- Brings the trigger pulse, 0.15 A, to the centre gate of a thyristor chip.
- Datum: centre of the gate, on the chip's top face. The gate is 1 mm across.
- Far end: a copper pad 7 × 3.5 mm, centred at x 8.5, y −7.45, its top 0.85 mm lower.
- A cathode clip covers the chip round a 2.4 mm hole at the gate. Its arch rises to 2.8 mm between y −3.3 and −6.2, x ±3.5.
- A power terminal's leg has its nearest corner at x 6.5, y −3.2.
- Gel is poured to 6.9 mm and must cover the link by 2 mm.
- Both ends are soldered in one furnace pass, held in a jig.
- 100,000 a year.

The pad lies at about 45° from the gate, so a straight bridge in that direction works and all bends stay in one plane. That lets me bend it from plain copper wire on a simple machine, with one radius of 0.8 mm on the centre line.

Wire of 0.5 mm carries 0.15 A easily. I choose it because it stands by itself in the jig yet leaves 0.95 mm all round in the clip's hole. It rises straight from the gate, crosses at 4.4 mm and comes down 9 mm away.

Its underside then passes about 1.4 mm above the clip's arch, and its top stays 2.2 mm under the gel. The terminal's corner is 2 mm to the side. A foot 2.8 mm long, bend included, lies on the pad for the solder.

The model, in FreeCAD:

```python
"""Gate link.

The centre of the gate is at (0, 0, 5.08), not at the origin. x runs along the bridge:
turn the link 45° about z, from the brief's x toward its -y, to place it.
"""

import FreeCAD as App
import Part
from FreeCAD import Vector

PLATE_T = 3
CERAMIC_T = 0.63
FOIL_T = 0.3
CERAMIC_Z = PLATE_T + FOIL_T
TRACK_Z = CERAMIC_Z + CERAMIC_T
CIRCUIT_Z = TRACK_Z + FOIL_T
CHIP_T = 0.35
SPACER_T = 0.5
CHIP_Z = CIRCUIT_Z + SPACER_T
CLIP_Z = CHIP_Z + CHIP_T
LINK_D = 0.5
LINK_BEND_R = 0.8
LINK_Z = 9.5
LINK_SPAN = 9
LINK_FOOT = 2.8
LINK_LINE = [
    (0, CLIP_Z), (0, LINK_Z), (LINK_SPAN, LINK_Z),
    (LINK_SPAN, CIRCUIT_Z + LINK_D / 2), (LINK_SPAN + LINK_FOOT, CIRCUIT_Z + LINK_D / 2)]

points = [Vector(x, 0, z) for x, z in LINK_LINE]
edges = []
start = points[0]
for before, corner, after in zip(points, points[1:], points[2:]):
    # every bend is a right angle
    u = (corner - before).normalize()
    v = (after - corner).normalize()
    bend_start = corner - u * LINK_BEND_R
    bend_end = corner + v * LINK_BEND_R
    centre = bend_start + v * LINK_BEND_R
    bend_mid = centre + (u - v).normalize() * LINK_BEND_R
    edges.append(Part.LineSegment(start, bend_start).toShape())
    edges.append(Part.Arc(bend_start, bend_mid, bend_end).toShape())
    start = bend_end
edges.append(Part.LineSegment(start, points[-1]).toShape())
path = Part.Wire(edges)

profile = Part.Wire([Part.makeCircle(LINK_D / 2, Vector(0, 0, CLIP_Z))])
link = path.makePipeShell([profile], True, False)

result = link
Part.show(result)
```
